We need the front top cover of a small rover's hull; it also carries the controls and braces a camera mast. Ten a year.

Datum: centre of the cross frame, x rearward, y to the right.
- The frame's top is 12 mm wide (x ±6). It has M3 threads for you at (0, ±48), and others at (0, ±36) for the rear cover, which meets yours on this frame.
- Corner posts: M3 at (-71, ±57).
- Hull: 122 mm wide back from x = -80, narrowing to about 50 at x = -106.
- The front suspension and its leads swing up through the middle: keep 48 mm of width clear from the nose to x = -20.
- Mast: a 7 x 5 mm foot passes down at (-89, -31); its shoulder has an M3 thread at (-81, -31). The camera's lead needs a 12 mm grommet hole beside it.
- Controls: a 16 mm stop button with a 24 mm head, a 6 mm switch and an 8 mm charging socket, on the right between x = -63 and -14, over the wiring window.

The button gets hit by hand, outdoors.

A flat sheet does all of this, so it is laser-cut from 1 mm 6061 and anodised; every opening comes from the same cut.

The 48 mm slot runs back to x = -16 and leaves a strip 10 mm wide that joins the two halves. The awkward place is the seam. A straight joint along the frame's middle would run through all four screw holes. So the outer ears, beyond y = 42, reach back to x = 5.35 and take the screws at ±48, while the middle stops at x = -5.65 and leaves the frame to the rear cover. Each hole then has over 3.5 mm of metal behind it.

The stop button sits at (-53, 47), about 13 mm in from the side plate that holds the sheet up, so a blow hardly bends it. Switch and socket stand behind it at x = -24, 16 mm apart, which leaves room for their nuts. The mast's foot has 0.3 mm of play all round.

CAD program (build123d, mm):

```python
"""Fore deck. It stays on the hull, with the switches and the mast."""

from build123d import *

CLEAR = {2.5: 2.9, 3: 3.4, 4: 4.5}
DECK_T = 1
PLATE_T = 1
BODY_HALF = 60
NOSE_X = -106
SHOULDER_X = -80
FORK_SLOT = 24                                      # half its width: room for the links and the leads beside them
DECK_SLOT_END = -16
POST = 6
POST_X = (-71, 68)
FRAME_SCREW_Y = 48
SEAM_X, SEAM_Y, SEAM_GAP = 5.5, 42, 0.3                 # rear cover and fore deck interlock over the cross frame
STOP_AT, SWITCH_AT, JACK_AT = (-53, 47), (-24, 49), (-24, 33)
MAST_X = -85
MAST_Y = -31
MAST_T = 5
MAST_SCREW = 4
MAST_FOOT = 7
CAMERA_LEAD = (-76, -43)
GROMMET_HOLE = 12
SIDES = (-1, 1)


def outline(corners):
    """A face through corners (x, y) or (x, y, radius)."""
    area = sum(a[0] * b[1] - a[1] * b[0] for a, b in zip(corners, [*corners[1:], corners[0]]))
    with BuildSketch() as face:
        Polygon(*[c[:2] for c in corners[::1 if area > 0 else -1]], align=None)
        for x, y, *radius in corners:
            if radius:
                fillet(face.vertices().sort_by_distance((x, y, 0))[0], radius[0])
    return face.sketch


def both_sides(corners):
    """Corners on the +y side, completed by their mirror images."""
    return [*corners, *[(x, -y, *r) for x, y, *r in corners[::-1] if y]]


EDGE_Y = BODY_HALF + PLATE_T
POSTS = [(x, s * (BODY_HALF - POST / 2)) for x in POST_X for s in SIDES]
FRAME_SCREWS = [(0, s * FRAME_SCREW_Y) for s in SIDES]
MAST_FOOT_SCREW, MAST_SHOULDER_SCREW = [(MAST_X + s * MAST_SCREW, MAST_Y) for s in SIDES]
FORE_DECK_SCREWS = POSTS[:2] + FRAME_SCREWS


def nose_plan(slot_end):
    return [(slot_end, FORK_SLOT, 2), (NOSE_X - 0.8, FORK_SLOT, 0.5), (SHOULDER_X - 0.4, EDGE_Y, 4.5)]


def seam(gap):
    """From the side's edge inward, moved by the gap toward the rear cover; a negative gap draws this part's edge back."""
    return [(SEAM_X + gap, EDGE_Y), (SEAM_X + gap, SEAM_Y - gap), (gap - SEAM_X, SEAM_Y - gap)]


def holes(*sets):
    """Cuts round holes, each set a diameter and its places, into the sketch being built."""
    for d, places in sets:
        with Locations(*places):
            Circle(d / 2, mode=Mode.SUBTRACT)


with BuildPart() as deck:
    with BuildSketch():
        add(outline(both_sides([*nose_plan(DECK_SLOT_END), *seam(-SEAM_GAP / 2)])))
        holes((CLEAR[3], [*FORE_DECK_SCREWS, MAST_SHOULDER_SCREW]), (16.3, [STOP_AT]), (6.3, [SWITCH_AT]), (8.3, [JACK_AT]), (GROMMET_HOLE, [CAMERA_LEAD]))
        with Locations(MAST_FOOT_SCREW):
            Rectangle(MAST_FOOT + 0.6, MAST_T + 0.6, mode=Mode.SUBTRACT)
    extrude(amount=DECK_T)

result = deck.part
```
